Under a camera drone's hub, the camera's stabiliser rests on rubber mounts to keep out vibration. This part is the tray under those mounts. Angles and radii are from the drone's vertical axis.

- It hangs from six spacers with M3 threads in their lower ends, at 66 mm radius and 0°, 60° and so on.
- Six rubber mounts, 20 mm across, stand on it at 60 mm radius and 30°, 90° and so on. Each is held by an M4 screw from below.
- A coupling 54 mm across is lowered through the middle during assembly. Its neck then sways there in flight.
- One mount can press down with 70 N: its share of the weight, and 60 N from swaying.
- Every gram flies. 200 a year.

The mounts stand midway between the spacers, so the ring bends between points 66 mm apart. I treat each span as a simple beam: 70 N gives 1.2 N m. At the mount's screw hole the ring has 27.5 mm of width left. At 3 mm thick that is 28 MPa, and the plate barely gives, so the flexing stays in the rubber.

The outside diameter is 144 mm, which leaves 4.3 mm of metal beyond the spacers' 3.4 mm holes and covers the mounts fully. The 80 mm bore passes the coupling with 13 mm all round.

Inside each spacer a slot of 34 x 14 mm takes out weight. It keeps 5 mm to the bore and 3 mm to the mounts' seats.

Everything is one flat outline, so I cut it by laser from 7075-T6 sheet and anodise it.

CAD program (build123d, mm):

```python
"""Cage ring."""

import math
from build123d import *

M3_CLEAR = 3.4
M4_CLEAR = 4.5


def polar(r, angle):
    return r * math.cos(math.radians(angle)), r * math.sin(math.radians(angle))


ARM_ANGLES = range(30, 390, 60)
SIDE_ANGLES = range(0, 360, 60)
COLUMN_R = 66
RING_T = 3
RING_R = 72
RING_BORE = 40
DAMPER_R = 60


def holes(points, d):
    with Locations(*points):
        Circle(d / 2, mode=Mode.SUBTRACT)


COLUMNS = [polar(COLUMN_R, a) for a in SIDE_ANGLES]
DAMPERS = [polar(DAMPER_R, a) for a in ARM_ANGLES]

with BuildPart() as part:
    with BuildSketch():
        Circle(RING_R)
        Circle(RING_BORE, mode=Mode.SUBTRACT)
        holes(COLUMNS, M3_CLEAR)
        holes(DAMPERS, M4_CLEAR)
        with PolarLocations(RING_BORE + 12, 6):
            SlotOverall(34, 14, rotation=90, mode=Mode.SUBTRACT)
    extrude(amount=RING_T)

result = part.part
```
